This plate joins a bag gripper to the turning flange of a palletizing robot.
- Datum: the flange's axis and lower face.
- Flange: ISO 9409-1-125-6-M10, 160 mm across. A centring ring of 80 mm stands up to 4 mm proud; a 10 mm dowel, with 0.3 mm to spare behind it in the flange, stands up to 9.5 mm proud at (0, -62.5).
- Six M6 cap screws on a 50 mm circle inside the flange must stay in reach.
- Below: two slotted profiles, 45 mm wide, centred at x = ±137.5, each held by M8 screws at y = ±85.
- An air valve hangs on two M4 screws at (0, 81) and (0, 103). An M25 cable gland sits at (-96, 0).
- Load: gripper 45 kg and bags 100 kg.
- 60 a year; every kilogram counts, as it rides at the arm's end.

The plate rides at the end of the arm, so it is aluminium 6061-T6, laser-cut to 320 x 220 mm. Half the load, 0.71 kN, hangs up to 106 mm outside the M10 screws that hold the plate up. That bends the plate by up to 76 N m, or under 20 MPa in 15 mm.

The flange's own features ask for the thickness. The dowel hole is 9.5 mm deep and leaves 5.5 mm under it; the 4 mm recess for the centring ring leaves 11 mm. Both are milled, since they set the gripper's position.

A 64 mm opening in the middle clears the heads of the six M6 screws, which reach out to 60 mm. The valve's M4 holes and the gland's M25 hole are tapped; the screws of flange and profiles pass through clearance holes. The corners are rounded to 10 mm and the rims broken by 0.3 mm.

CAD program (CadQuery, mm):

```python
"""Gripper plate."""

from math import cos, radians, sin
import cadquery as cq


def polar(radius, angle):
    return radius * cos(radians(angle)), radius * sin(radians(angle))


def bolt_circle(diameter, count, first=0):
    return [polar(diameter / 2, first + 360 * k / count) for k in range(count)]


def grid(us, vs):
    return [(u, v) for u in us for v in vs]


def about(size, middle=0):
    return middle - size / 2, middle + size / 2


CLEAR = {3: 3.4, 4: 4.5, 5: 5.5, 6: 6.6, 8: 9, 10: 11, 12: 13.5, 14: 15.5, 16: 17.5, 20: 22}  # ISO 273
EDGE_BREAK = 0.3  # on cut edges that a hand meets
GLAND = 25
TOOL_PILOT = 80
TOOL_BOLTS = bolt_circle(125, 6)
TOOL_DOWEL = polar(62.5, -90)
DOWEL_SINK = 9.5
MOUNT, MOUNT_RECESS = (320, 220, 15), 4
SPIRAL_WAY = (-96, 0)
PROFILE_X = 137.5
MOUNT_SCREWS = grid(about(2 * PROFILE_X), about(170))
VALVE_Y = 92
VALVE_SCREWS = grid([0], about(22))


plate = (
    cq.Workplane("XY", origin=(0, 0, -MOUNT[2]))
    .box(*MOUNT, centered=(True, True, False))
    .edges("|Z")
    .fillet(10)
    .faces("|Z")
    .edges()
    .chamfer(EDGE_BREAK)
)

plate = (
    plate.faces(">Z")
    .workplane(origin=(0, 0, 0))
    .cboreHole(TOOL_PILOT - 16, TOOL_PILOT, MOUNT_RECESS)  # ISO 9409-1-125-6-M10
    .pushPoints(TOOL_BOLTS)
    .hole(CLEAR[10])
    .pushPoints([TOOL_DOWEL])
    .hole(10, DOWEL_SINK)
    .pushPoints([SPIRAL_WAY])
    .hole(GLAND)
    .pushPoints(MOUNT_SCREWS)
    .hole(CLEAR[8])
    .pushPoints([(x, y + VALVE_Y) for x, y in VALVE_SCREWS])
    .hole(4)
)

result = plate
```
